Please design the deck that closes over the four arms of a quadcopter and carries its electronics back to the tail.

Take the craft's centre as datum, x towards the tail, in mm. From below come M3 arm bolts at (±29.6, ±31.4). They are tightened by a key from below only, with nobody holding anything above. M3 screws at (±15.25, ±15.25) stand up through the deck and must stay put when the circuit boards are lifted off. Posts with M3 threads stand at (±24.5, ±15.25) and (106, ±13). A video transmitter, 36 x 28, takes M3 screws at (46 and 66, ±10) and wants air from below. A receiver, 18 x 11, is taped down at (91, 5). A capacitor of 16 diameter lies on the centre line through the deck's level and ends at x = -28.5.

Each arm runs out at 50.7° to the x axis and lifts with 40 N, 215 from the centre. Outdoor use; 20,000 a year.

An arm under thrust levers itself up against this plate's outer edge. The further out the edge, the shorter the free arm, so four lobes reach 50 mm from the centre. That leaves 165 mm of lever and 6.6 N m an arm. Aluminium 6061-T6, 3 mm thick, takes it, and the flat outline suits stamping at this volume.

The arm bolts and board screws need threads that hold themselves. Their eight holes are 4.2 mm, for knurled M3 nuts pressed in from the top. The post and transmitter holes are plain 3.2 mm clearance.

At the front a notch 19 mm wide lets the capacitor's end in, with 1.5 mm on each side. Behind the arms the plate narrows to 35 mm and runs to 4.5 mm past the tail posts. A 24 x 9 mm slot under the transmitter lets air reach it; a second slot, 20 x 9 mm, lies beside the receiver.

The model, in FreeCAD:

```python
"""Middle plate."""

import math
import FreeCAD as App
import Part
from FreeCAD import Vector

MOTOR_X, MOTOR_Y = 136, 166
ARM_ANGLE = math.degrees(math.atan2(MOTOR_Y, MOTOR_X))
CORNERS = {"front left": (-1, -1), "front right": (-1, 1), "rear right": (1, 1), "rear left": (1, -1)}
M3_CLEAR = 3.2
PRESS_NUT_HOLE = 4.2
PLATE_T = 3
MID_POST = (24.5, 15.25)
TAIL_POST = (106, 13)
STACK_PITCH = 30.5  # the standard flight stack square
STACK_HOLE = (STACK_PITCH / 2, STACK_PITCH / 2)
EAR = 4.5  # plate round a post
ARM_BOLT_UV = (43, -3)
BAY_Y = 17.5
MIDDLE_LOBE = (26, 10, 50, 9, -11, 7)
ESC_L = 43
CAPACITOR_D = 16
VTX_X = 56
VTX_PITCH = 20
RECEIVER_AT = (91, 5)


def turned(x, y, degrees):
    a = math.radians(degrees)
    return x * math.cos(a) - y * math.sin(a), x * math.sin(a) + y * math.cos(a)


def from_arm(u, v):
    """A point of the rear right arm, in the craft's x and y."""
    return turned(u, v, ARM_ANGLE)


def pair(x, y):
    return [(x, -y), (x, y)]


def four(x, y):
    return [(sx * x, sy * y) for sx, sy in CORNERS.values()]


def outline(corners):
    """A polygon of corners (x, y, radius)."""
    points = [Vector(x, y, 0) for x, y, r in corners]
    arcs = []
    for i, (x, y, r) in enumerate(corners):
        p = points[i]
        back = (points[i - 1] - p).normalize()
        ahead = (points[(i + 1) % len(points)] - p).normalize()
        half_angle = back.getAngle(ahead) / 2
        setback = r / math.tan(half_angle)
        inward = (back + ahead).normalize()
        middle = p + inward * (r / math.sin(half_angle) - r)
        arcs.append((p + back * setback, middle, p + ahead * setback))
    edges = []
    for arc, following in zip(arcs, arcs[1:] + arcs[:1]):
        edges.append(Part.Arc(*arc).toShape())
        edges.append(Part.makeLine(arc[2], following[0]))
    return Part.Face(Part.Wire(edges))


def both_sides(half):
    return half + [(x, -y, r) for x, y, r in reversed(half) if y]


def clamp_edge(lobe):
    """One side of the arm clamp, front to rear: the lobes over two arms and the waist between them."""
    waist_y, waist_v, reach, near_v, far_v, r = lobe
    waist_u = (waist_y - from_arm(0, waist_v)[1]) / from_arm(1, 0)[1]
    rear = [(*from_arm(waist_u, waist_v), 14), (*from_arm(reach, near_v), r), (*from_arm(reach, far_v), r)]
    return [(-x, y, r) for x, y, r in reversed(rear)] + rear


def hole(x, y, diameter):
    return Part.makeCylinder(diameter / 2, PLATE_T, Vector(x, y, 0))


def slot(x, y, length, width):
    """A slot along x, centred on (x, y)."""
    r = width / 2
    c = length / 2 - r
    a, b = Vector(x - c, y - r, 0), Vector(x + c, y - r, 0)
    d, e = Vector(x + c, y + r, 0), Vector(x - c, y + r, 0)
    wire = Part.Wire([
        Part.makeLine(a, b),
        Part.Arc(b, Vector(x + length / 2, y, 0), d).toShape(),
        Part.makeLine(d, e),
        Part.Arc(e, Vector(x - length / 2, y, 0), a).toShape(),
    ])
    return Part.Face(wire).extrude(Vector(0, 0, PLATE_T))


CLAMP_END_X = MID_POST[0] + 7
ARM_BOLT = from_arm(*ARM_BOLT_UV)
VTX_HOLES = [(VTX_X + x, y) for x, y in four(VTX_PITCH / 2, VTX_PITCH / 2)]

tail, notch = TAIL_POST[0] + EAR, CAPACITOR_D / 2 + 1.5
edge = [(-ESC_L / 2, notch, 5), (2 - CLAMP_END_X, notch, 3), (-CLAMP_END_X, BAY_Y, 10), *clamp_edge(MIDDLE_LOBE), (CLAMP_END_X, BAY_Y, 5), (tail, BAY_Y, 4)]
plate = outline(both_sides(edge)).extrude(Vector(0, 0, PLATE_T))

cuts = [hole(x, y, M3_CLEAR) for x, y in four(*MID_POST) + pair(*TAIL_POST) + VTX_HOLES]
cuts += [hole(x, y, PRESS_NUT_HOLE) for x, y in four(*STACK_HOLE) + four(*ARM_BOLT)]
cuts.append(slot(VTX_X, 0, 24, 9))  # air to the transmitter
cuts.append(slot(RECEIVER_AT[0], -8, 20, 9))

result = plate.cut(cuts)
Part.show(result)
```
